A robotic mower's wheel motor hangs on a fixed steel axle, 15 mm across, and this piece is the bed that carries the axle on the plastic chassis. Its datum is the plane of four M5 inserts, 6 mm over the body, flush in 12 mm plastic posts at ±13 mm along and across the axle; the axle's centre lies 16.5 mm above it. A clamp above presses on a flat of the axle, 38.4 mm long and 22.8 mm over the datum, with four M5 screws that run through to the inserts and pull 2 kN each, while the motor twists the axle with up to 10 N m. It sits in a wet pocket, and 20,000 are needed a year.

The clamping force of 8 kN goes through this bed, and plastic would creep under it, so it is aluminium. Its section is the same all along the axle, so it is extruded in 6063-T6, sawn to 38 mm and drilled; its groove is wide enough that no surface needs milling.

The groove is 15.4 mm wide and its round bottom, of 7.65 mm radius, lies 9 mm above the base, which puts the axle at its height. The sides rise to 18 mm, 1.5 mm past the axle's centre, so they hold it sideways. They end 4.8 mm below the clamp, which therefore always presses on the axle and never on the saddle. At the usual extrusion tolerance of about ±0.25 mm, the groove comes out at least 15.15 mm wide, and the 14.99 mm axle enters it; a groove of 15.1 mm could come out at 14.85 mm and refuse it. The axle has about 0.2 mm of play on each side until the clamp presses it into the round bottom.

The block is 38 mm wide. That leaves 2.55 mm of metal between each 5.5 mm hole and the groove, and 3.2 mm outside. Such a hole overlaps a plain 6 mm insert by only 0.25 mm, plus its knurl. Without the knurl that ring is 4.5 mm², and a screw's 2 kN would press on it with 440 MPa, twice the yield strength of 6063-T6 (about 215 MPa); even a knurl that doubles the ring leaves it at the limit. The saddle would settle on the posts, which would take part of the load and creep. So the chassis's designer is asked for headed M5 inserts, whose 8 mm heads are let in flush with the posts and leave 2 mm of plastic round them: each bears on 26.5 mm², at 75 MPa. The screws' tension after a season must still be tested.

The part in OpenSCAD (millimetres):

```openscad
// Axle saddle. An extruded bed for the axle. It stands on the chassis's inserts, z = 0,
// which need 8 mm heads so that the clamp's screws squeeze metal only.

$fn = 96;
eps = 0.01;

WHEEL_R = 112.5;
HUB_BEARING = [15, 32, 9];
CLAMP_SIZE = [38, 38];
SADDLE_Z = 96;
SADDLE_H = 18;
SADDLE_GROOVE_W = 15.4;  // extruded 0.25 too narrow, the groove still takes the axle
CLAMP_SPOTS = [for (x = [-13, 13], y = [-13, 13]) [x, y]];
CLAMP_HOLE_D = 5.5;

AXLE_R = (HUB_BEARING[0] - 0.01) / 2;
GROOVE_Z = WHEEL_R - AXLE_R - SADDLE_Z;
CORNER_R = 1.5;
LIP_R = 0.8;
GROOVE_R = 7.65;

// The groove's outline, open at the top, with rounded lips.
module groove() {
    hull() {
        for (side = [-1, 1])
            translate([side * (SADDLE_GROOVE_W / 2 - GROOVE_R), GROOVE_Z + GROOVE_R])
                circle(GROOVE_R);
        translate([-SADDLE_GROOVE_W / 2, GROOVE_Z + GROOVE_R])
            square([SADDLE_GROOVE_W, SADDLE_H - GROOVE_Z - GROOVE_R + eps]);
    }
    for (side = [0, 1])
        mirror([side, 0])
            translate([SADDLE_GROOVE_W / 2, SADDLE_H - LIP_R])
                difference() {
                    translate([-eps, 0])
                        square([LIP_R + eps, LIP_R + eps]);
                    translate([LIP_R, 0])
                        circle(LIP_R);
                }
}

module saddle_section() {
    difference() {
        offset(r = CORNER_R)
            offset(delta = -CORNER_R)
                translate([-CLAMP_SIZE[0] / 2, 0])
                    square([CLAMP_SIZE[0], SADDLE_H]);
        groove();
    }
}

module saddle() {
    difference() {
        rotate([90, 0, 0])
            linear_extrude(height = CLAMP_SIZE[1], center = true)
                saddle_section();
        for (spot = CLAMP_SPOTS)
            translate([spot[0], spot[1], -eps])
                cylinder(h = SADDLE_H + 2 * eps, d = CLAMP_HOLE_D);
    }
}

saddle();
```
